Belts on a laundry machine are tightened by pushing a bearing or a motor along its slots with an M12 screw. Each screw needs a fixed anchor on the flat steel face that the bearing or motor slides on. That face is stainless 304 at the two bearings and S235 at the motor.

- The screw runs parallel to the face and pushes on what lies on it: at the bearings a bar only 15 mm thick, at the motor a 22 mm foot. So its axis must stay below 15 mm.
- An M12 lock nut, 18 mm across flats, must turn freely against the anchor.
- Push along the screw: up to 13 kN, with vibration.
- Space along the screw is short: 25 mm at most.
- Four per machine, 160 a year.

The axis height is squeezed from both sides. The nut measures 10.4 mm from centre to corner, and the bar ends at 15 mm; 12 mm leaves the nut 1.6 mm of air and still lands the screw on the bar.

The lug is a block of S235, 36 mm wide, 24 mm high and 20 mm along the screw, with one M12 thread through its middle. Welded to the face, it works as a short bracket: 13 kN x 12 mm = 156 N·m on a foot of 36 x 20 mm gives 65 MPa. Half the length would give four times that.

The weld runs along three edges of the foot, with a 3 mm throat: its leg is 4.2 mm, so lug and weld take 24.2 of the 25 mm along the screw. It leaves out the edge under the nut, where a fillet would fill the 1.6 mm of air and hold the nut off the lug. The push presses that edge down and pulls at the opposite one: 156 N·m / 20 mm = 7.8 kN on 36 x 3 mm of weld gives 72 MPa. The push also shears all three edges: 13 kN on 76 x 3 mm gives 57 MPa, and the two together make 92 MPa. On the stainless faces the filler is 309L.

The 20 mm thread is longer than a nut's, so the lug carries the push and the nut only locks. It is cut from 20 mm plate and tapped.

The model, in CadQuery:

```python
"""Take-up lug. The origin is on the screw's axis, at one end of the thread, and z runs along the screw; the side at y = -12 is welded to the face."""

import cadquery as cq

take_up_z = 12
t = 20
d = 12

result = (
    cq.Workplane("XY")
    .rect(36, 2 * take_up_z)
    .extrude(t)
    .faces(">Z")
    .workplane()
    .hole(d)
)
```
